A dividing head's foot carries a tilting body, swung from 5° nose-down to 95° up, spindle 100 ± 0.05 mm above the table. From the crossing of spindle and tilt axes, its 160 mm journals begin 59.5 mm to each side, with 176 mm bands between; an 88 mm nose points forward; each journal's cap has two M10 bolts, each pulling 12.5 kN, 101 mm fore and aft and 71 mm out; a gear cover meets one side at 85 mm, its M6 screws on 87.5 mm radius at 105°, 150°, 210° and 263° from upright towards the nose; opposite are a 6 mm stop pin at 85.5 mm radius and 120°, and a rearward M14 rod 34 mm down and 71.5 mm out. The table has 14 mm slots and M12 bolts; two locating keys for a slot, 14 mm wide and 9 mm high, are held by M5 screws 72 mm fore and aft; sole limit 250 × 200 mm; chips and coolant all day; 600 a year.

Centre height and two journals in line decide this part. A cradle with two cheeks is mostly hollow, so it is sand cast in iron with 1° draft on its sides, then milled.

- **Seats:** two half-rounds of 160 mm, at least 25 mm wide, ground in line. Each takes 25 kN: 25,000 / (160 × 25) = 6.25 MPa. Faces at 59.5 mm hold the body sideways.
- **Trough:** it ties the cheeks together, and two grooves in it clear the bands by 2 mm. Between these the floor is 11.5 mm thick, and 7.5 mm over the groove for the locating keys. Its ends are scooped for the spindle, to 64 mm below the axis in front. A 12 mm hole drains coolant into the table's slot.
- **Table bolts:** 15 mm slots, open at the ends, with 22 mm of iron under each nut.

The sole measures 226 × 172 mm. The rod's thread is 22 mm deep behind a faced 25 mm seat.

The part in CadQuery (millimetres):

```python
"""Base. The origin is where the spindle's axis (y, nose at +y) crosses the tilt axis (z).
Up is +x, with the sole at x = -100; the gear cover is at +z."""

from math import cos, radians, sin, tan
import cadquery as cq

DOWEL_TIGHT = 0.01
EDGE, FINE_EDGE, DRAFT, BLEND = 0.5, 0.2, 1, 3
CENTRE_HEIGHT, BASE_L, SIDE, CHEEK_IN, THRUST, FLOOR = 100, 226, 85, 57.5, 59.5, 24
CRADLE_Y, CRADLE_X, CRADLE_R, SCOOP_REAR = 97, -29, 88.5, -49
SCOOP_FRONT, DRAIN_D = -64, 12  # the trough drains into the table's slot
JOURNAL_D, GROOVE_R, GROOVE_W = 160, 90, 16
TENON_W = 14
TENON_SUNK = 4
TENON_Y = 72
SLOT_W, SLOT_Y, SLOT_SEAT, SLOT_SEAT_X = 14, 101, 32, -78  # M12 table bolts
SLOT_R, SLOT_FLARE = (SLOT_W + 1) / 2, BASE_L / 2 - 1  # the corners of the slot's mouth are broken
ROD_AT, ROD_SEAT, ROD_SEAT_Y, ROD_M, ROD_DEEP = (-34, -71.5), 25, -110, 14, 22  # quadrant rod, M14
EAR_Y = 111.5
BOLT_Y = 101
TILT_PIN_R = 85.5
TILT_PIN_AT = 120
TILT_PIN_D = 6
COVER_SCREW_R = 87.5
COVER_SCREW_AT = (105, 150, 210, 263)


def polar(r, angle):
    return r * cos(radians(angle)), r * sin(radians(angle))


def turned(line):
    """The solid turned about Z from the half section through points (diameter, z)."""
    section = cq.Workplane("XZ").polyline([(d / 2, z) for d, z in line]).close()
    return section.revolve(360, (0, 0, 0), (0, 1, 0))


def rod(d, start, end, at=(0, 0)):
    return cq.Workplane("XY", origin=(*at, start)).circle(d / 2).extrude(end - start)


PITCH = {3: 0.5, 4: 0.7, 5: 0.8, 6: 1, 8: 1.25, 10: 1.5, 12: 1.75, 14: 2, 16: 2}


def tap_drill(m):
    return round(m - PITCH[m] + 0.01, 1)


def tapped(m, depth, plane, origin):
    """A blind hole down from the plane with its drill point; it goes on deeper at its core size."""
    core, bottom = tap_drill(m), -depth - 2 * PITCH[m]
    hole = turned([(0, 0), (m, 0), (m, -depth), (core, -depth), (core, bottom), (0, bottom - 0.3 * core)])
    return hole.val().moved(cq.Location(cq.Plane.named(plane, origin)))


COVER_SCREWS = [polar(COVER_SCREW_R, a) for a in COVER_SCREW_AT]


def edges_at(piece, *points):
    """The edge nearest to each of the points."""
    edges = piece.edges().vals()
    return [min(edges, key=lambda e: e.distance(cq.Vertex.makeVertex(*at))) for at in points]


def cradle():
    """The trough between the cheeks; its ends are scooped for the spindle."""
    trough = (
        cq.Workplane("XY", origin=(0, 0, -THRUST - 2))
        .polyline([(-80, -CRADLE_Y - 1), (CRADLE_X, -CRADLE_Y), (CRADLE_X, CRADLE_Y), (-80, CRADLE_Y + 1)])
        .close()
        .extrude(2 * (THRUST + 2))
    )
    for way, bottom in ((1, SCOOP_REAR), (-1, SCOOP_FRONT)):
        scoop = (
            cq.Workplane("XZ")
            .moveTo(CRADLE_X, -THRUST - 3)
            .threePointArc((bottom, 0), (CRADLE_X, THRUST + 3))
            .close()
            .extrude(way * BASE_L)
        )
        trough = trough.cut(scoop)
    return trough.edges().filter(lambda e: abs(e.Center().y) > CRADLE_Y and e.geomType() != "LINE").fillet(4)


def base_casting():
    lean = tan(radians(DRAFT))
    floor = FLOOR - CENTRE_HEIGHT
    outline = cq.Sketch().rect(BASE_L, 2 * (SIDE + CENTRE_HEIGHT * lean)).vertices().fillet(5)
    casting = (
        cq.Workplane("YZ", origin=(-CENTRE_HEIGHT, 0, 0))
        .placeSketch(outline)
        .extrude(CENTRE_HEIGHT, taper=DRAFT)
    )

    # between the cheeks
    low, high = CHEEK_IN + floor * lean, CHEEK_IN + 10 * lean
    gap = (
        cq.Sketch()
        .polygon([(floor, -low), (10, -high), (10, high), (floor, low), (floor, -low)])
        .vertices("<X")
        .fillet(5)
    )
    casting = casting.cut(cq.Workplane("XZ", origin=(0, BASE_L, 0)).placeSketch(gap).extrude(2 * BASE_L))

    def at_ends(e):
        c = e.Center()
        return abs(c.y) > EAR_Y - 1 and abs(c.z) < THRUST and c.x > floor - 1

    casting = casting.edges().filter(at_ends).fillet(2)

    def round_cradle(e):
        """The edges where the ends of the trough meet the floor and the cheeks."""
        c = e.Center()
        return CRADLE_Y - 5 < abs(c.y) < CRADLE_Y + 3 and (abs(c.z) > CHEEK_IN - 10 or c.x < floor + 1)

    casting = casting.union(cradle())
    casting = casting.edges().filter(round_cradle).fillet(BLEND)
    casting = casting.cut(
        turned([(0, -CHEEK_IN), (2 * CRADLE_R, 2 - CHEEK_IN), (2 * CRADLE_R, CHEEK_IN - 2), (0, CHEEK_IN)])
    )
    return casting.cut(rod(JOURNAL_D, -100, 100))


BOLT_Z = (SIDE + CHEEK_IN - 0.5) / 2

base = base_casting()
sole, joints = base.faces("<X").edges().vals(), base.faces(">X").edges().vals()
base = base.newObject([*sole, *joints, *edges_at(base, (-JOURNAL_D / 2, 0, -SIDE))]).chamfer(EDGE)

# face for the cover
base = base.cut(cq.Workplane("XY", origin=(0, 0, SIDE)).rect(2 * BASE_L, 2 * BASE_L).extrude(10))
base = base.faces(">Z").edges().filter(lambda e: e.Center().x < -2 * EDGE).chamfer(EDGE)

base = base.cut(rod(TILT_PIN_D - DOWEL_TIGHT, -100, -THRUST, polar(TILT_PIN_R, TILT_PIN_AT)))
for z in (-THRUST, THRUST - GROOVE_W):
    base = base.cut(rod(2 * GROOVE_R, z, z + GROOVE_W))

base = base.cut(cq.Workplane("XY", origin=(-CENTRE_HEIGHT, 0, 0)).box(2 * TENON_SUNK, 2 * BASE_L, TENON_W))
# the broken edges of the key groove
base = base.cut(
    cq.Workplane("XZ", origin=(-CENTRE_HEIGHT, BASE_L, 0))
    .polyline([
        (FINE_EDGE, -TENON_W / 2),
        (FINE_EDGE, TENON_W / 2),
        (FINE_EDGE - 1, TENON_W / 2 + 1),
        (FINE_EDGE - 1, -TENON_W / 2 - 1),
    ])
    .close()
    .extrude(2 * BASE_L)
)
base = base.cut(cq.Workplane("ZY").circle(DRAIN_D / 2).extrude(CENTRE_HEIGHT))

for x, width in ((-CENTRE_HEIGHT, 2 * SLOT_R), (SLOT_SEAT_X, SLOT_SEAT)):
    base = base.cut(
        cq.Workplane("YZ", origin=(x, 0, 0))
        .pushPoints([(-SLOT_Y - 20, 0), (SLOT_Y + 20, 0)])
        .slot2D(40 + width, width)
        .extrude(CENTRE_HEIGHT)
        .pushPoints([(-SLOT_FLARE - SLOT_R, 0), (SLOT_FLARE + SLOT_R, 0)])
        .polygon(4, 4 * SLOT_R)
        .extrude(CENTRE_HEIGHT)
    )

for side in (-1, 1):
    base = base.cut(tapped(5, 11, "ZY", (TENON_SUNK - CENTRE_HEIGHT, side * TENON_Y, 0)))
    for z in (-BOLT_Z, BOLT_Z):
        base = base.cut(tapped(10, 19, "YZ", (0, side * BOLT_Y, z)))
for at in COVER_SCREWS:
    base = base.cut(tapped(6, 14, "XY", (*at, SIDE)))

seat = (ROD_AT[0], ROD_SEAT_Y, ROD_AT[1])
base = base.cut(cq.Workplane("XZ", origin=seat).circle(ROD_SEAT / 2).extrude(5))
base = base.cut(tapped(ROD_M, ROD_DEEP, "XZ", seat))

slots = [(x, y, z) for x in (-CENTRE_HEIGHT, SLOT_SEAT_X) for y in (-SLOT_Y - 5, SLOT_Y + 5) for z in (-SLOT_R, SLOT_R)]
rod_edges = [
    (ROD_AT[0], ROD_SEAT_Y, ROD_AT[1] + ROD_M / 2),
    (ROD_AT[0] - ROD_SEAT / 2, ROD_SEAT_Y - 2, ROD_AT[1]),
]
base = base.newObject(edges_at(base, *slots, *rod_edges)).chamfer(EDGE)
# over the bolts' seats
base = base.newObject(
    edges_at(base, (SCOOP_REAR, SLOT_SEAT / 2 - SLOT_Y, 0), (SCOOP_FRONT, SLOT_Y - SLOT_SEAT / 2, 0))
).chamfer(EDGE)
base = base.newObject(
    edges_at(base, *[(TENON_SUNK - CENTRE_HEIGHT, y, 0) for y in (SLOT_R - SLOT_Y, DRAIN_D / 2, SLOT_Y - SLOT_R)])
).chamfer(FINE_EDGE)

result = base
```
